Across the welded frame of a small transport robot, a member must hold two side rails upright and reach out to carry the cover and two sensor brackets. With y from the centreline and z from the ground, the rails are 6 mm thick with inner faces at y ±200, tops at z 183 and open slots 6.4 mm wide above z 140; below lie a shaft with its top at z 80 and cables between y ±140 up to z 140, with more cables and the shaft's keeper plate from there to the rails up to z 103, and outside the rails suspension arms at y 208 to 255 reach z 121. Cover tabs sit at y ±313 with their undersides at z 203, brackets take M5 screws at y ±281, z 150 and 172, leads cross at (±190, 164) in bushings for 16 mm holes, the cover's inside is at y ±338, with a grip on one side that reaches in to y −325, the lift tilts each rail with 35 N m, and 120 are made a year.

This member has to bridge, not divide: the shaft and the cables need the space under it. I cut it from 6 mm S235 by laser, tap it and weld it in.

Between the rails its lower edge is at z = 148. It drops to z = 110 at each side, so that a longer weld holds the rail. The thinnest part is 35 mm high. If it took the whole 35 N m alone, the stress would be 35,000 / (6 × 35² / 6) = 29 MPa.

Above z = 140 the plate runs through the rails' slots as two wings, so each wing is one piece with the bridge. They pass 19 mm over the suspension arms and end at y = 320, inside the cover. Their outer ends rise to z = 203 to meet the tabs.

The brackets' M5 threads are in the wings themselves, and two 16 mm holes take the bushings. Each hole ends 2 mm from its rail, so a weld beside it would run into the hole and keep the bushing from seating. The welds inside the rails therefore go from z = 110 to 150 only; above z = 140 the wings are welded to the rails' outer faces.

CAD program (CadQuery, mm):

```python
"""Middle bulkhead. Bridges the pivot shaft and the cables; its wings pass over the suspension arms.

Drawn flat: x here is the brief's y, from the centreline; y here is the brief's z, from the ground; z here is the plate's thickness.
"""

import cadquery as cq

SKIN = 2  # sheet of the cover
DECK_Z = 215
UNDER_DECK = DECK_Z - SKIN
COVER_SCREW_Y = 313
SONAR_SCREW_Y = 281
SONAR_SCREW_Z = (150, 172)
PLATE, PAD = 6, 10
RAIL_Y = 200
RAIL_TOP = 183
LAP_Z = 140
CROSS_Z = 148
LEG_Z = 110
LOOM_Y, LOOM_Z, LOOM_HOLE = 190, 164, 16  # the leads cross the plate here, in bushings


def mirrored(points):
    """The points, then their mirror images across the y axis in reverse order."""
    return [*points, *[(-x, y) for x, y in reversed(points) if x]]


WING_M5, LOOM_HOLES = [(s * SONAR_SCREW_Y, z) for s in (-1, 1) for z in SONAR_SCREW_Z], [(-LOOM_Y, LOOM_Z), (LOOM_Y, LOOM_Z)]
WING = [(RAIL_Y - 0.2, LAP_Z), (COVER_SCREW_Y + 7, LAP_Z), (COVER_SCREW_Y + 7, UNDER_DECK - PAD), (COVER_SCREW_Y - 30, UNDER_DECK - PAD), (COVER_SCREW_Y - 50, RAIL_TOP)]

result = (
    cq.Workplane("XY")
    .polyline(mirrored([(RAIL_Y - 60, CROSS_Z), (RAIL_Y - 30, LEG_Z), (RAIL_Y - 0.2, LEG_Z), *WING]))
    .close()
    .pushPoints(WING_M5)
    .circle(5 / 2)
    .pushPoints(LOOM_HOLES)
    .circle(LOOM_HOLE / 2)
    .extrude(PLATE)
)
```
